Each motor of a toy robot arm is switched by a thumb lever on the hand remote, rocked one way for forward and the other for reverse. Measured from the lever's axle, the case's ceiling is 3.6 mm up and its top 5.6 mm, with a window 18.4 mm along the axle and 19.4 mm across; bearing lugs with 5.2 mm seats stand from 9.2 to 11.2 mm on either side, and the circuit board lies 2.6 mm below. On the board a sprung strip, 14 mm wide, has a wing to each side that must be pressed down 15 mm from the axle, pushes back with about 2.7 N, and closes its contact at 7 degrees; the travel has to end at 8 degrees. Children use it indoors, a thumb should need no more than 3 N, and 250,000 are made a year.

A rocker under the case reaches 15 mm to each side and presses one wing or the other. Its upper edge is also the stop: at 8 degrees the rising end is 15 x sin 8° + 1.5 = 3.6 mm up and meets the ceiling, one degree after the contact has closed.

The grip ends 19 mm above the axle, with its middle at 16.2 mm, so the thumb needs 2.7 x 15 / 16.2 = 2.5 N. It is 15 mm wide with rounded edges.

A drum of 10 mm radius fills the window as the lever rocks, so little can fall in. Solid, it would sink as it cools; slots from both sides thin it to ribs of about 2 mm, except for a middle 4.8 mm wide under the grip. Axle stubs of 5 mm sit in the lugs.

The lever is the same on both sides of the plane through axle and grip. The ABS mould parts there and needs no slide.

CAD program (CadQuery, mm):

```python
"""Lever."""

from math import radians, tan
import cadquery as cq

DRAFT, RIB_DRAFT = 1, 0.6  # two angles
LEAD_IN = 0.3
LEVER_W = 18
LEVER_R = 10
LEVER_H = 19
LEVER_AXLE = 5
ROCKER_L = 15


def plan(half, length, angle):
    """Seen from above: widest at the axle, it narrows by the draft angle towards both ends."""
    tip = half - length * tan(radians(angle))
    return (
        cq.Workplane("XY", origin=(0, 0, -2))
        .polyline(
            [(half, 0), (tip, length), (-tip, length), (-half, 0), (-tip, -length), (tip, -length)]
        )
        .close()
        .extrude(14)
    )


def make_lever():
    """About its axle. The rocker under the drum presses one wing of the contact leaf or the other."""
    half = LEVER_W / 2
    rocker = (
        cq.Workplane("YZ", origin=(-half, 0, 0))
        .polyline(
            [
                (0, -0.5),
                (ROCKER_L, 0.5),
                (ROCKER_L, 1.52),
                (0, 2.4),
                (-ROCKER_L, 1.52),
                (-ROCKER_L, 0.5),
            ]
        )
        .close()
        .extrude(LEVER_W)
        .intersect(plan(half - 1, ROCKER_L, DRAFT))
    )
    sector = (
        cq.Workplane("YZ", origin=(-half - 2, 0, 0))
        .polyline([(0, -0.5), (ROCKER_L, 0.5), (ROCKER_L, 12), (-ROCKER_L, 12), (-ROCKER_L, 0.5)])
        .close()
        .extrude(LEVER_W + 4)
    )
    # the seam of the round lies at the bottom, which the sector cuts away
    drum = (
        cq.Workplane(cq.Plane(origin=(-half - 1, 0, 0), xDir=(0, 0, -1), normal=(1, 0, 0)))
        .circle(LEVER_R)
        .extrude(LEVER_W + 2)
        .intersect(sector)
        .intersect(plan(half, 11, RIB_DRAFT))
    )
    pockets = (
        cq.Workplane("XZ", origin=(0, 11, 0))
        .pushPoints([(x, 7.1) for x in (-6.2, -3.1, 3.1, 6.2)])
        .rect(1.4, 9.8)
        .extrude(9.9, taper=RIB_DRAFT)
    )
    neck = cq.Workplane("XY", origin=(0, 0, 8)).box(
        4.8, 2 * 1.9, LEVER_H - 3.5 - 8, centered=(True, True, False)
    )
    grip = (
        cq.Workplane("XY", origin=(0, 0, LEVER_H - 5.6))
        .box(15, 2 * 2.2, 5.6, centered=(True, True, False))
        .edges("|Y")
        .fillet(2.4)
        .faces("<Y or >Y")
        .edges()
        .fillet(1.6)
    )
    stud = (
        cq.Workplane("YZ", origin=(half - 0.4, 0, 0))
        .circle(LEVER_AXLE / 2)
        .extrude(2.4)
        .faces(">X")
        .edges()
        .chamfer(LEAD_IN)
    )
    return (
        drum.cut(pockets)
        .cut(pockets.mirror("XZ"))
        .union(rocker)
        .union(neck)
        .union(grip)
        .union(stud)
        .union(stud.mirror("YZ"))
    )


result = make_lever()
```
